- Forms the bottom of a heated wafer-cleaning tank and passes sound into the liquid.
- Datum: tank centre on the wet face, y to the rear.
- Walls of 1.5 mm 304 stainless stand on the wet face, 260 × 330 mm inside with 4 mm corner radii. The joint must not leak.
- Twelve piezo tiles, 51 × 63 × 1.25 mm and 1 mm apart, sit underneath on 0.03 mm of epoxy. The array is 207 × 191 mm, centred at y 35.
- Tiles and floor must resonate together at 0.5, 1.0 and 1.7 MHz, each within 10%.
- A 16 mm drain pipe ends flush with the wet face at x −115, y 148.
- Also underneath: an M4 earth stud at x −122, y 80, and cable mounts at x 115.
- Liquid: deionised water or mild alkaline cleaner, 80 °C, up to 150 mm deep. A loose carrier stands in it.
- It must pass a 305 × 395 mm cabinet opening.
- 300 a year.

The floor has to hold liquid and ring with the tiles at three frequencies. The second job sets its thickness. Under 150 mm of water the bending stress is only about 0.4 × 0.0015 × 260²/3.4² = 3.5 MPa.

At 3.4 mm, I estimate that tile, epoxy and floor have thickness modes at 0.52, 0.99 and 1.70 MHz, to be tested. Thickness moves all three, so the plate is laser-cut and then ground on both faces to within 0.02 mm, or 0.6%. Grinding also gives the flat face that a 0.03 mm glue line needs.

I chose 304 stainless because it suits the liquid and welds to the 304 walls. The plate is 269 × 339 mm, which leaves a 3 mm land outside the walls for the weld. Its 8.5 mm corners keep that land even.

The one hole is 16.25 mm, for the drain pipe. Its edge is 12.8 mm from the nearest tile. The rest is plain, so it wipes clean.

CAD program (FreeCAD, mm):

```python
"""Tank floor. Its underside lies on z = 0 and its wet face, the brief's datum, on z = FLOOR_T."""

import FreeCAD as App
import Part
from FreeCAD import Vector

TANK_W, TANK_L, TANK_R, WALL = 260, 330, 4, 1.5
FLOOR_T = 3.4
FLOOR_LAND = 3
DRAIN_X = -115
DRAIN_Y = 148
PIPE_SOCKET = 16.25

out = WALL + FLOOR_LAND
width = TANK_W + 2 * out
length = TANK_L + 2 * out

floor = Part.makeBox(width, length, FLOOR_T, Vector(-width / 2, -length / 2, 0))
corners = [e for e in floor.Edges if abs(e.CenterOfMass.z - FLOOR_T / 2) < 1e-6]
floor = floor.makeFillet(TANK_R + out, corners)

drain = Part.makeCylinder(PIPE_SOCKET / 2, FLOOR_T + 2, Vector(DRAIN_X, DRAIN_Y, -1))
floor = floor.cut(drain)

result = floor
Part.show(result)
```
